A hollow input shaft is wanted for a strain wave gear, 6,000 a year at 2,000 rpm, with 14 mm clear inside for cables and no more than 0.7 N m to carry before losses. From the input end, the motor's hub sits on 20 h7 for 6 mm with three radial M3 screws at 2.5 mm; lip seals for 20 mm run at 6.7 to 11.2 and 47.8 to 52.3 mm; 20 x 32 x 7 ball bearings, their inner rings 23.8 mm outside, sit tight at 13.2 to 20.2 and 40 to 47 mm. A thin bearing of 25 mm bore sits at 33.2 to 39.2 mm, fitted from the far end, and must be forced oval by 0.35 mm each way to within a few microns; its ball retainer stands 0.2 mm out toward the input and must not creep out, and everything enters through a 34 mm bore.

Any runout between cam and journals becomes position error, so the oval is cut on the shaft itself and ground in the same holding as the journals. Bar of 42CrMo4 sold at 30 HRC needs no quench. That is too soft for seal lips, so their tracks get 0.01 mm of hard chrome.

The cam's half axes are 12.86 and 12.16 mm: a 25.02 mm circle spread by 0.35. A 1 mm cone at its end starts at 24 mm, below the round bearing's bore, and spreads it as it is pressed on against a 27 mm shoulder. A 29 mm flange stands 0.3 mm behind the retainer and keeps it in.

Journals are 20.01 mm. The seal tracks measure 19.97 mm before plating and 19.99 after, so both ball bearings slide over them before they are pressed on against 22 mm shoulders. Narrow undercuts let the grinding wheel reach each shoulder.

The part in FreeCAD (millimetres):

```python
"""Shaft. Origin: the middle of the input end."""

import FreeCAD as App
import Part
from FreeCAD import Vector

EDGE = 0.5
LEAD_IN = 0.3
SLIDE_PLAY = 0.01
PRESS = 0.01
SCREW_D = 3
MODULE = 0.35
LIFT = MODULE
BEARING_BORE = 20
BEARING_W = 7
WASHER_ROOM = 0.8
SHIM_T = 0.4
SHAFT_SEAL_W = 4.5
SEAL_SUNK = 0.2
SEAL_SEAT_DEPTH = SHAFT_SEAL_W + SEAL_SUNK
WEB_T = 0.8
LARGE_PLATE_T, LARGE_BOSS_H = 4, 5.5
FLEX_H = 23.4
FLANGE_T = 2.4
RING_H = 14.1
INNER_RAISE = 1
SPLINE_H = 6
SMALL_H = 8
SMALL_BOSS_H = 7.5
SKIRT_H = 2.5
WAVE_BORE = 25
WAVE_W = 6
WAVE_SUNK = 0.2
BALL_ROW_H = FLEX_H - WAVE_SUNK - WAVE_W / 2  # above the flexspline's lower face
RETAINER_BACK = 3.2
MOUNT_Z = 12
FLEX_Z = MOUNT_Z + LARGE_PLATE_T
RING_Z = FLEX_Z + FLANGE_T
INNER_Z = RING_Z + INNER_RAISE
SPLINE_Z = INNER_Z + RING_H
SMALL_Z = SPLINE_Z + SPLINE_H - SKIRT_H
OUTPUT_Z = SMALL_Z + SMALL_H
LENGTH = OUTPUT_Z + SMALL_BOSS_H
WAVE_Z = FLEX_Z + BALL_ROW_H
LOWER_WEB_Z = MOUNT_Z - LARGE_BOSS_H + SEAL_SEAT_DEPTH + WEB_T
LOWER_BEARING_Z = LOWER_WEB_Z + SHIM_T + WASHER_ROOM
UPPER_BEARING_Z = LENGTH - SEAL_SEAT_DEPTH - WEB_T - BEARING_W
SHAFT_BORE = 14
CHROME_T = 0.01  # on the seal tracks
INPUT_D, INPUT_L = BEARING_BORE - SLIDE_PLAY, 6  # 20 h7 for the motor's hub or pulley
SHAFT_END_D = INPUT_D - 2 * CHROME_T  # 20 h7 as plated, so that the ball bearings slide over
JOURNAL_D, SHOULDER_D = BEARING_BORE + PRESS, 22  # journals 20 k5
SHOULDER_Z = LOWER_BEARING_Z + BEARING_W
UNDERCUT_D, UNDERCUT_W = 19.6, 1
GUARD_D, GUARD_T, GUARD_GAP = 29, 1, 0.3  # flange that keeps the ball retainer in
GUARD_TOP = WAVE_Z - RETAINER_BACK - GUARD_GAP
CAM_D, CAM_SHOULDER_D = WAVE_BORE + 2 * PRESS, 27
CAM_BLANK_D, CAM_UNDERCUT_D, CAM_LEAD_IN = 26, 24, 1  # the cone spreads the round bearing onto the oval
CAM_Z = WAVE_Z - WAVE_W / 2
INPUT_HOLES, INPUT_HOLE_Z = 3, 2.5  # M3, for the motor's hub or pulley


def chamfered(corners):
    """(radius, 0, z) points of a turned contour from its corners: (diameter, z) or (diameter, z, chamfer)."""
    spots = [Vector(corner[0] / 2, 0, corner[1]) for corner in corners]
    points = []
    for k, (spot, corner) in enumerate(zip(spots, corners)):
        sides = (spots[k - 1], spots[(k + 1) % len(spots)])
        points += [spot + (side - spot).normalize() * corner[2] for side in sides] if corner[2:] else [spot]
    return points


def half_section(*corners):
    points = chamfered(corners)
    return Part.Face(Part.makePolygon(points + points[:1]))


def oval(diameter):
    """Half axes of a circle once the cam has spread it."""
    return diameter / 2 + LIFT, diameter / 2 - LIFT


cam_top, journal_top = CAM_Z + WAVE_W, UPPER_BEARING_Z + BEARING_W
shaft = half_section(
    (SHAFT_BORE, 0, LEAD_IN), (INPUT_D, 0, LEAD_IN), (INPUT_D, INPUT_L), (SHAFT_END_D, INPUT_L + EDGE),
    (SHAFT_END_D, LOWER_BEARING_Z - EDGE), (JOURNAL_D, LOWER_BEARING_Z),
    (JOURNAL_D, SHOULDER_Z - UNDERCUT_W), (UNDERCUT_D, SHOULDER_Z - UNDERCUT_W), (UNDERCUT_D, SHOULDER_Z),
    (SHOULDER_D, SHOULDER_Z), (SHOULDER_D, GUARD_TOP - GUARD_T), (GUARD_D, GUARD_TOP - GUARD_T), (GUARD_D, GUARD_TOP),
    (CAM_SHOULDER_D, GUARD_TOP), (CAM_SHOULDER_D, CAM_Z), (CAM_UNDERCUT_D, CAM_Z), (CAM_UNDERCUT_D, CAM_Z + UNDERCUT_W),
    (CAM_BLANK_D, CAM_Z + UNDERCUT_W), (CAM_BLANK_D, cam_top, CAM_LEAD_IN), (SHOULDER_D, cam_top), (SHOULDER_D, UPPER_BEARING_Z),
    (UNDERCUT_D, UPPER_BEARING_Z), (UNDERCUT_D, UPPER_BEARING_Z + UNDERCUT_W), (JOURNAL_D, UPPER_BEARING_Z + UNDERCUT_W),
    (JOURNAL_D, journal_top), (SHAFT_END_D, journal_top + EDGE), (SHAFT_END_D, LENGTH, LEAD_IN), (SHAFT_BORE, LENGTH, LEAD_IN),
).revolve(Vector(0, 0, 0), Vector(0, 0, 1), 360)

cam_base, cam_w = Vector(0, 0, CAM_Z + UNDERCUT_W), WAVE_W - UNDERCUT_W
ellipse = Part.Ellipse(cam_base, *oval(CAM_D)).toShape()
cam = Part.Face(Part.Wire([ellipse])).extrude(Vector(0, 0, cam_w))
shaft = shaft.cut(Part.makeCylinder(GUARD_D / 2, cam_w, cam_base).cut(cam))

hole = Part.makeCylinder(SCREW_D / 2, INPUT_D, Vector(0, 0, INPUT_HOLE_Z), Vector(1, 0, 0))
for k in range(INPUT_HOLES):
    shaft = shaft.cut(hole.rotated(Vector(0, 0, 0), Vector(0, 0, 1), k * 360 / INPUT_HOLES))

result = shaft
Part.show(result)
```
